Needed 50,000 times a year, this part closes a 120 V control case in a ceiling fan's canopy, where the ceiling is 24.7 mm above the datum, the upper face of the case's 104 × 60 mm floor with its 10 mm corners. A 98 × 54 mm board has its top 4.6 mm above the datum and carries a module 15 mm tall and two warm capacitors, 25 × 37 × 14 mm, centred at (1.5, -7) and (34.5, -7) from the middle; 2.9 mm screws come up through it at (-42, -3.5) and (18, -7) and reach 9.6 mm beyond. Five 2.1 mm leads lie on the floor and leave at the end x = -52, at y = -19.5, -14.5, -10, 3 and 8, and a tug on them must not reach the solder.

Flame-retardant ABS is moulded into a box 22.2 mm high with 1.8 mm walls. That leaves 0.8 mm over the tallest module and 2.5 mm to the ceiling. The sides taper by 1 degree to leave the tool.

Two bosses come down to the board and clamp it when the screws are driven. Their pilot holes are 11 mm deep, enough for the 9.6 mm of screw, and narrow from 2.5 to about 2.3 mm. Above the pilots the bosses are cored from outside, so no thick lump sinks the top face.

Notches in the end wall are 2.3 mm wide and 1.6 mm high. They squeeze each lead by 0.5 mm against the floor, so a pull stops there. Six slots, 26 × 2 mm, let heat out above the capacitors.

The model, in FreeCAD:

```python
"""Receiver cover."""

import math

import FreeCAD as App
import Part
from FreeCAD import Vector

CASE_L, CASE_W, CASE_R, CASE_H, CASE_WALL, CASE_HOLES = 104, 60, 10, 22.2, 1.8, [(-42, -3.5), (18, -7)]
BOARD_T = 1.6
STANDOFF = 3
PILOT_L = 11
WIRE_D, WIRE_GRIP = 2.1, 1.6  # 18 AWG leads, and the height to which the case squeezes them
LEADS = {"LINE": -19.5, "N IN": -14.5, "N OUT": -10, "FAN": 3, "LIGHT": 8}
SPEED_CAPACITORS = [(1.5, -7, 0), (34.5, -7, 180)]  # x, y and turn; they lie flat
CASE_VENTS = [(x + step, y) for x, y, _ in SPEED_CAPACITORS for step in (-6, 0, 6)]  # over the capacitors' cases, clear of bare copper

Z = Vector(0, 0, 1)


def tapered_bar(length, width, height, taper):
    """A bar along X whose long sides lean inwards."""
    inset = height * math.tan(math.radians(taper))
    x, y = -length / 2, width / 2
    profile = Part.makePolygon([
        Vector(x, -y, 0),
        Vector(x, y, 0),
        Vector(x, y - inset, height),
        Vector(x, -y + inset, height),
        Vector(x, -y, 0),
    ])
    return Part.Face(profile).extrude(Vector(length, 0, 0))


def rounded_block(length, width, radius, height, taper, top_fillet):
    """A drafted block with conical corners and a filleted top."""
    x, y = length / 2 - radius, width / 2 - radius
    top_radius = radius - height * math.tan(math.radians(taper))
    parts = [tapered_bar(2 * y, length, height, taper).rotated(Vector(), Z, 90)]
    for cx, cy, turn in [(x, y, 0), (-x, y, 90), (-x, -y, 180), (x, -y, 270)]:
        corner = Part.makeCone(radius, top_radius, height, Vector(), Z, 90)
        parts.append(corner.rotated(Vector(), Z, turn).translated(Vector(cx, cy, 0)))
    block = tapered_bar(2 * x, width, height, taper).multiFuse(parts).removeSplitter()
    top = max(block.Faces, key=lambda face: face.CenterOfMass.z)
    return block.makeFillet(top_fillet, top.Edges)


def case_room():
    return rounded_block(
        CASE_L - 2 * CASE_WALL, CASE_W - 2 * CASE_WALL, CASE_R - CASE_WALL, CASE_H - CASE_WALL, 1, 1
    )


def lead_notches():
    """They clamp the leads against the base."""
    notch = tapered_bar(4 * CASE_WALL, WIRE_D + 0.2, WIRE_GRIP, 3)
    return [notch.translated(Vector(-CASE_L / 2, y, 0)) for y in LEADS.values()]


def slot(x, y, z, length, width, height):
    """An upright slot along Y, centred on x and y."""
    r, half = width / 2, (length - width) / 2
    a, b = Vector(x + r, y - half, z), Vector(x + r, y + half, z)
    c, d = Vector(x - r, y + half, z), Vector(x - r, y - half, z)
    outline = Part.Wire([
        Part.LineSegment(a, b).toShape(),
        Part.Arc(b, Vector(x, y + half + r, z), c).toShape(),
        Part.LineSegment(c, d).toShape(),
        Part.Arc(d, Vector(x, y - half - r, z), a).toShape(),
    ])
    return Part.Face(outline).extrude(Vector(0, 0, height))


board_top = STANDOFF + BOARD_T
vents = [slot(x, y, CASE_H - CASE_WALL, 26, 2, CASE_WALL) for x, y in CASE_VENTS]

result = rounded_block(CASE_L, CASE_W, CASE_R, CASE_H, 1, 1 + CASE_WALL).cut(case_room())
for x, y in CASE_HOLES:
    result = result.fuse(Part.makeCone(3, 3.4, CASE_H - board_top - 1, Vector(x, y, board_top)))
for x, y in CASE_HOLES:
    result = result.cut(Part.makeCone(1.25, 1.13, PILOT_L, Vector(x, y, board_top)))
    result = result.cut(
        Part.makeCone(1.6, 1.9, CASE_H - board_top - PILOT_L, Vector(x, y, board_top + PILOT_L))
    )
for tool in vents + lead_notches():
    result = result.cut(tool)
result = result.removeSplitter()

Part.show(result)
```
